Operator-side wall of a 2 m slat conveyor, 300 a year, under 6 kg, wiped wet. x runs from mid-length, z from the floor, depth inward from the outer face. It spans z 660 to 816 within x ±998.

On the face: M6 spacers 0, ±361, ±722, z 671, 786; M8 end caps ±986, z 679, 737, 795; M10 drive bearing 891.5, 962.5, z 756; M6 rail brackets ±511, z 732, 780; M6 gate beam −151, 309, z 736, 786; M5 take-up −933, −863, z 738, 774, its 20 mm axle sliding 35 mm about −905, z 756.

On top: M4 wear-strip and dead-plate screws ±164, ±492, ±820, depth 32, and ±968, 988, depth 10. Below, depth 13: M6 legs ±547, ±633; M5 guards ±837, ±967.

Up there the chain fills all past depth 49, and past 19 beyond x ±860. The drive pulls with 260 / 2 = 130 N.

One long wall has to hold neighbours on its face and also give them seats above and below, so I make it a channel. 304 stands the wet wiping. At 300 a year, laser and brake need no special tools: the holes are cut in the flat sheet, then two full-length strokes fold it.

The top flange is 45 mm wide and stops 4 mm short of the chain's hinge. Beyond x ±860 I cut it back to 16 mm, 3 mm clear of the slats, but leave the fold unbroken so that the ends stay stiff. The bottom flange is 25 mm, enough for the leg and guard screws at 13.

In 1.5 mm sheet the wall weighs about 5 kg (220 x 1994 x 1.5 mm at 7.9 g/cm³). 3 mm would double that and break the limit.

The axle's slot is 21 mm wide, 1 mm over the axle. Two further pairs of 7 mm holes lie at x −770 and 800.

The model, in build123d:

```python
"""Front side plate. Origin at mid-length on the outer face's lower edge, 660 over the floor; depth runs along +y."""

from build123d import *

CONVEYOR_L = 2000
FRAME_Y = 70  # outer faces of the side plates
FRAME_Z, FRAME_H, FRAME_T, FRAME_R = 660, 156, 1.5, 3
PLATE_L = CONVEYOR_L - 6
TRACK_W, LEDGE_W, FOOT_FLANGE_W = 45, 16, 25  # top flange under the chain and beside the wheels, bottom flange
TRACK_L = 1720
DEAD_SCREW_XS = (968, 988)
LEDGE_SCREW_Y = 60
LEDGE_SCREW_XS = (-DEAD_SCREW_XS[0], *DEAD_SCREW_XS)
TRACK_SCREWS = [(x, 38) for x in range(-820, 821, 328)]
SPACER_XS = range(-722, 723, 361)
SPACER_ZS = (671, 786)
END_SCREW_X, END_SCREW_ZS = 986, range(679, 796, 58)
SPARE_HOLE_XS = (-770, 800)
SHAFT_Z, DRIVE_X = 756, 927
JOURNAL_D = 20
BEARING_BOLTS = 71
TAKE_UP_X = -905
TAKE_UP_TRAVEL = 35
TAKE_UP_HOLES = [(x, z) for x in (-28, 42) for z in (-18, 18)]
LEG_XS = (-590, 590)
LEG_BOLTS = (86, 114)
GUARD_L = 190
GUARD_X = (PLATE_L - GUARD_L) / 2
GUARD_HOLES = [(x, side * LEG_BOLTS[1] / 2) for x in (-65, 65) for side in (-1, 1)]
BRACKET_XS = {-1: (-511, 511), 1: (-490, 550)}  # front, rear
BRACKET_HOLES = 48
GRID = 50
BEAM_X = 79
ARM_Z = SPACER_ZS[1]
BEAM_Z = ARM_Z - GRID / 2
BEAM_BOLTS = [(BEAM_X + dx, BEAM_Z + dz) for dx in (-230, 230) for dz in (-GRID / 2, GRID / 2)]
SIDES = (-1, 1)
CUT = Mode.SUBTRACT


def boss(d, z0, z1, mode=Mode.ADD):
    with Locations((0, 0, (z0 + z1) / 2)):
        Cylinder(d / 2, abs(z1 - z0), mode=mode)


def drill(d, depth, *places):
    """Holes that go in against each place's z axis."""
    with Locations(*places):
        boss(d, -depth, 0, CUT)


def folded(corners, thickness, radius):
    """Section of a sheet that is folded one way; corners lie on its outside, radius is the inner one."""
    sections = []
    for side in (Side.LEFT, Side.RIGHT):
        with BuildSketch() as section:
            with BuildLine():
                FilletPolyline(*corners, radius=radius + thickness)
                offset(amount=thickness, side=side)
            make_face()
        sections.append(section.sketch)
    return min(sections, key=lambda s: s.area)


BEARING_HOLES = [(DRIVE_X + k * BEARING_BOLTS / 2, SHAFT_Z) for k in SIDES]
side = -1
holes = [(6.6, BEAM_BOLTS), (10.5, BEARING_HOLES)]

holes = holes + [
    (6.6, [(x, z) for x in SPACER_XS for z in SPACER_ZS]),
    (9, [(end * END_SCREW_X, z) for end in SIDES for z in END_SCREW_ZS]),
    (7, [(x, SHAFT_Z + k * BRACKET_HOLES / 2) for x in SPARE_HOLE_XS + BRACKET_XS[side] for k in SIDES]),
    (5.5, [(TAKE_UP_X + x, SHAFT_Z + z) for x, z in TAKE_UP_HOLES])]
with BuildPart() as plate:
    with BuildSketch(Plane.YZ):
        add(folded([(-side * FOOT_FLANGE_W, 0), (0, 0), (0, FRAME_H), (-side * TRACK_W, FRAME_H)], FRAME_T, FRAME_R))
    extrude(amount=PLATE_L / 2, both=True)
    with BuildSketch(Plane.XY.offset(FRAME_H)):  # room for the chain round the wheels, wear strip screws
        with Locations(*[(end * PLATE_L / 2, -side * (LEDGE_W + TRACK_W / 2)) for end in SIDES]):
            RectangleRounded(PLATE_L - TRACK_L, TRACK_W, 4)
        with Locations(*[(x, side * (y - FRAME_Y)) for x, y in TRACK_SCREWS + [(x, LEDGE_SCREW_Y) for x in LEDGE_SCREW_XS]]):
            Circle(2.25)
    extrude(amount=-FRAME_T, mode=CUT)
    drill(6.6, FRAME_T, *[(x + k * LEG_BOLTS[0] / 2, side * (LEG_BOLTS[1] / 2 - FRAME_Y), FRAME_T) for x in LEG_XS for k in SIDES])
    drill(5.5, FRAME_T, *[(end * GUARD_X + x, y - side * FRAME_Y, FRAME_T) for end in SIDES for x, y in GUARD_HOLES if side * y > 0])
    with BuildSketch(Plane.XZ):
        for d, places in holes:
            with Locations(*[(x, z - FRAME_Z) for x, z in places]):
                Circle(d / 2)
        with Locations((TAKE_UP_X, SHAFT_Z - FRAME_Z)):
            SlotCenterToCenter(TAKE_UP_TRAVEL, JOURNAL_D + 1)
    extrude(amount=FRAME_T, both=True, mode=CUT)

result = plate.part
```
